On a short circuit, a magnet pulls this flap shut, and the flap knocks a trip bar. Distances are in mm from its pivot axis, with the flap closed.

- Pivot: a fixed 2 mm pin, held in magnet lugs whose outer faces are 20 apart. Chamber walls are 26 apart.
- Pole faces: 4.3 from the axis on the load side, from 5 to 16.5 below it, with outer edges 20 apart.
- Trip paddle: 14.6 wide, from 7 above the axis upward. Its near face rests 4.9 from the axis and must be pushed at least 0.5 toward the load end.
- A boss 6.4 across stands on the paddle's middle, from 7.3 above the axis.
- When open, the flap's lower end rests on a plastic wall 8.5 from the axis.
- A spring opens it with 25 N mm.
- Flux should cross the pole faces, not the hinge.
- 300,000 a year.

One bent blank can be flap, hinge and striker. It is 1.5 mm DC01 strip from a progressive die, soft enough magnetically and zinc plated.

The flap is 20 mm wide and reaches 16.5 mm below the axis, so it covers both poles. At the top it ends in two prongs, 4 mm long and 8.4 mm apart, which reach 9 mm above the axis and pass either side of the boss. Closed, their outer face is 4.3 + 1.5 = 5.8 mm from the axis. The paddle rests at 4.9 mm, so it is driven 0.9 mm against the 0.5 mm needed.

Two ears, 20.6 mm apart inside, straddle the magnet's lugs with 0.3 mm on each side. They turn on the pin in 2.2 mm holes. Each ear joins the flap through a neck only 2.6 mm wide, which saturates and keeps most of the flux at the poles. The flap opens 9.8° before it meets the wall.

The model, in OpenSCAD:

```openscad
// Armature, drawn lying on the flap's outer face (z = 0).
// The pivot axis runs along y at x = 0, z = 5.8; +x points to the flap's lower end, -x to the prongs.

$fn = 96;
eps = 0.01;

WIDTH = 104.9;
STEEL_T = 1.5;
STEEL_R = 0.8;
PLAY = 0.1;
CORE_T = 2.5;
CORE_Y = 7.5;
POLE_REACH = 4.3;
ARMATURE_Y = 10.3;
PIVOT_D = 2;

function unit(v) = v / norm(v);
function reversed(list) = [for (i = [len(list) - 1 : -1 : 0]) list[i]];

// The arc of radius r that rounds corner p between its neighbours a and b.
function arc(a, p, b, r) =
    let (
        u = unit(a - p),
        v = unit(b - p),
        half = acos(u * v) / 2,
        centre = p + unit(u + v) * r / sin(half),
        start = p + u * r / tan(half) - centre,
        from = atan2(start.y, start.x),
        turn = (180 - 2 * half) * sign(cross(p - a, b - p)),
        n = ceil($fn * abs(turn) / 360)
    )
    [for (i = [0 : n]) centre + r * [cos(from + turn * i / n), sin(from + turn * i / n)]];

// A face from [x, y] or [x, y, radius] corners.
module outline(corners) {
    n = len(corners);
    xy = [for (c = corners) [c.x, c.y]];
    polygon([for (i = [0 : n - 1])
        each len(corners[i]) == 3
            ? arc(xy[(i + n - 1) % n], xy[i], xy[(i + 1) % n], corners[i][2])
            : [xy[i]]]);
}

function both_sides(half) =
    concat(half, [for (c = reversed(half)) [for (k = [0 : len(c) - 1]) k == 1 ? -c[k] : c[k]]]);

// Extrudes a side view [x, z] to a width centred on y.
module across(corners, width, y = 0) {
    translate([0, y + width / 2, 0])
        rotate([90, 0, 0])
            linear_extrude(width)
                outline(corners);
}

// A cylinder along y through [x, z].
module rod(point, d, length, y = 0) {
    translate([point[0], y, point[1]])
        rotate([90, 0, 0])
            cylinder(d = d, h = length, center = true);
}

// The bend from a sheet that lies on z = 0 up into a wall whose inside is at y.
module elbow(x0, x1, y, t, r) {
    translate([x0, 0, 0])
        rotate([90, 0, 90])
            linear_extrude(x1 - x0)
                outline([
                    [y - r - eps, 0], [y + t, 0, r + t], [y + t, t + r + eps],
                    [y, t + r + eps], [y, t, r], [y - r - eps, t]
                ]);
}

// A sheet-metal U: half of its web [x, y] before and after the leg [x, z], whose inside is at y.
module channel(before, leg, after, y, t, r) {
    x0 = leg[0].x;
    x1 = leg[len(leg) - 1].x;

    module side() {
        across(concat([[x0, t + r]], leg, [[x1, t + r]]), t, y + t / 2);
        elbow(x0, x1, y, t, r);
    }

    side();
    mirror([0, 1, 0]) side();
    linear_extrude(t)
        outline(both_sides(concat(before, [[x0, y - r], [x1, y - r]], after)));
}

EAR = 3.2;
EAR_Z = STEEL_T + POLE_REACH;
FACE_Y = CORE_Y + CORE_T;
EAR_NECK = 1.3;  // each ear's neck saturates, so that little flux passes by the poles
RELIEF_X = EAR_NECK + 1.8;
RELIEF_Y = ARMATURE_Y - STEEL_R - 0.8;
EAR_SIDE = [[EAR_NECK, 2.8, 0.8], [EAR, 4.2, 1.5], [EAR, EAR_Z + EAR, 2.5]];

module armature() {
    difference() {
        channel(
            before = [
                [-5, 4.2, 1], [-9, 4.2, 1], [-9, FACE_Y, 1], [-RELIEF_X, FACE_Y],
                [-RELIEF_X, RELIEF_Y, 0.7], [-EAR_NECK, RELIEF_Y, 0.7]
            ],
            leg = concat([for (c = EAR_SIDE) [-c[0], c[1], c[2]]], reversed(EAR_SIDE)),
            after = [
                [EAR_NECK, RELIEF_Y, 0.7], [RELIEF_X, RELIEF_Y, 0.7],
                [RELIEF_X, FACE_Y], [16.5, FACE_Y, 1]
            ],
            y = ARMATURE_Y, t = STEEL_T, r = STEEL_R
        );
        rod([0, EAR_Z], PIVOT_D + 2 * PLAY, WIDTH);
    }
}

armature();
```
